At each corner of a window robot a sprung rod rests on the glass and drops when the pane ends. Your part sits on the rod's upper end, stops the drop and works a switch.

Datum: the top of the rod's guide sleeve, z = 0, with the rod in its normal place. The rod is 3.6 mm across at its tip, z = 5.9, and widens by 1 degree in all toward the sleeve; it has a 1.4 mm pilot hole in its end. The sleeve is 6.7 mm outside at its top. The drop must end at 2.2 mm.

The switch plunger points at the axis. Its tip is 2.85 mm from it and spans z = 1.1 to 4.3. It trips after 0.5 mm, may move 1.2 mm, and needs 0.25 N. The switch body starts 4.15 mm from the axis. Cloth thickness alone can lower the rod by 1.2 mm, and this must not trip it.

The spring gives at least 0.8 N. We need 200,000 a year, for damp surroundings.

A ring that is round about the rod's axis works at any angle, so nobody has to align it. Acetal slides well on the plunger and doesn't mind damp, and the ring is a simple moulding.

Its lower face sits 2.2 mm above the sleeve and is the stop. The lower part has a radius of 2.75 mm, just clear of the plunger. From z = 5.05 to 6.45 it widens to 3.95 mm, still 0.2 mm inside the switch body.

With the rod 1.2 mm down, the cone pushes the plunger by only 0.3 mm, so a thick cloth can't trip it. It trips at 1.45 mm, and the full drop gives 1.1 mm, within the switch's travel.

The socket is a little wider than the rod and follows its taper. A roof over the rod's end takes one small screw. The ring parts at its wide end, so it leaves the mould without slides.

The model, in FreeCAD:

```python
"""Probe cam. The top of the guide sleeve, z = 0 in the brief, is at z = 21.5 here."""

import FreeCAD as App
import Part
from FreeCAD import Vector

TINY_CLEAR = 1.9
PROBE_DROP = 2.2
ROD_D = 4.0
ROD_Z = 27.4
SLEEVE_Z = 21.5
CAM_R, CAM_TOP_R, CAM_RAMP, CAM_Z = 2.75, 3.95, (26.55, 27.95), 29.0


def turned(profile):
    """A solid of revolution about z from (radius, z) corners."""
    points = [Vector(r, 0, z) for r, z in profile]
    face = Part.Face(Part.makePolygon(points + points[:1]))
    return face.revolve(Vector(0, 0, 0), Vector(0, 0, 1), 360)


bottom, socket = SLEEVE_Z + PROBE_DROP, ROD_D / 2 - 0.18

result = turned([(socket + 0.06, bottom), (CAM_R - 0.05, bottom), (CAM_R, CAM_RAMP[0]), (CAM_TOP_R, CAM_RAMP[1]), (CAM_TOP_R, CAM_Z),
               (TINY_CLEAR / 2, CAM_Z), (TINY_CLEAR / 2, ROD_Z), (socket, ROD_Z)])
Part.show(result)
```
